Background: a cleaning robot sweeps corners with rotating brushes whose soft TPU arms are moulded round a hard core. Design that core. Heights are above the floor.

Requirements:
- Take the drive from a brass shaft end, 5 mm square, from 8.6 to 12.2 mm high, with a shoulder above it. The shaft has an M2.5 thread for an M2.5 × 6 screw from below, head 5 mm across and 2.1 mm high.
- Pass the chassis floor through a 9 mm hole that begins about 11 mm up.
- Hold three arms, 120° apart, against 0.12 N m when a brush jams.
- Stay at least 4 mm off the floor, screw included.
- The user must be able to change the brush with a screwdriver.
- 200,000 a year, two to a robot.

TPU bonds to ABS, and ABS is stiff enough for the square, so the core is an ABS moulding.

A disc 17 mm across, from 4.4 to 8 mm high, carries the soft arms. The bond alone should not take a jam, so three tongues stick out of the disc between the arms and key into the TPU.

A boss rises from the disc to the shaft's shoulder. The 9 mm hole limits it to 8.2 mm, and the 5.15 mm square socket leaves only about 0.4 mm at its corners. That is the weak spot. A jam presses on the socket's flats with about 2 MPa: 120 N mm over four sides at a 1.7 mm lever is 18 N on some 9 mm² each. The corners bear more: across a diagonal, two flats push the boss apart with 2 × 18 N × cos 45° = 25 N, which two walls of 0.4 × 3.6 mm hold at about 9 MPa. Even three times that, at the socket's sharp edges, stays below ABS's yield of some 40 MPa.

The screw clamps a 1.8 mm web under the shaft's end. Its head sits in a 5.5 mm pocket and ends 4.7 mm above the floor.

The part in CadQuery (millimetres):

```python
"""Side brush hub. The hard core of the side brush, about its axis; z = 0 is the floor."""

import cadquery as cq

DRAFT = 0.6

ARMS, HUB_TOP, HUB_FOOT, HUB_R = (0, 120, 240), 8, 4.4, 8.5
BRUSH_SCREW_Z, BRUSH_SHAFT_Z, BRUSH_SHOULDER = 6.8, 8.6, 12.2


def level(z):
    return cq.Workplane("XY", origin=(0, 0, z))


def turned(profile):
    """A profile of radii and heights, revolved."""
    return cq.Workplane("XZ").polyline(profile).close().revolve(360, (0, 0), (0, 1))


def hub_keys(body):
    """Three tongues between the arms, which key the rubber to the hub."""
    key = (
        cq.Workplane("XY", origin=(HUB_R + 1, 0, HUB_TOP - 1.6))
        .rect(4, 5)
        .extrude(1.6)
        .edges("|Z")
        .fillet(0.8)
    )
    for a in ARMS:
        body = body.union(key.rotate((0, 0, 0), (0, 0, 1), a + 60))
    return body


def hub_disc():
    return turned([(0, HUB_FOOT), (HUB_R - 0.1, HUB_FOOT), (HUB_R, HUB_TOP), (0, HUB_TOP)])


hub = hub_keys(hub_disc())
hub = hub.union(level(HUB_TOP).circle(8.2 / 2).extrude(BRUSH_SHOULDER - HUB_TOP, taper=DRAFT))
hub = hub.cut(turned([(4.4, HUB_TOP), (4.6, HUB_TOP - 1.6), (6.6, HUB_TOP - 1.6), (6.8, HUB_TOP)]))
hub = hub.cut(level(BRUSH_SHOULDER).rect(5.15, 5.15).extrude(BRUSH_SHAFT_Z - BRUSH_SHOULDER, taper=DRAFT))
hub = hub.cut(level(HUB_FOOT).circle(5.5 / 2).extrude(BRUSH_SCREW_Z - HUB_FOOT, taper=DRAFT))
hub = hub.cut(level(HUB_FOOT).circle(2.8 / 2).extrude(BRUSH_SHAFT_Z - HUB_FOOT))

result = hub
```
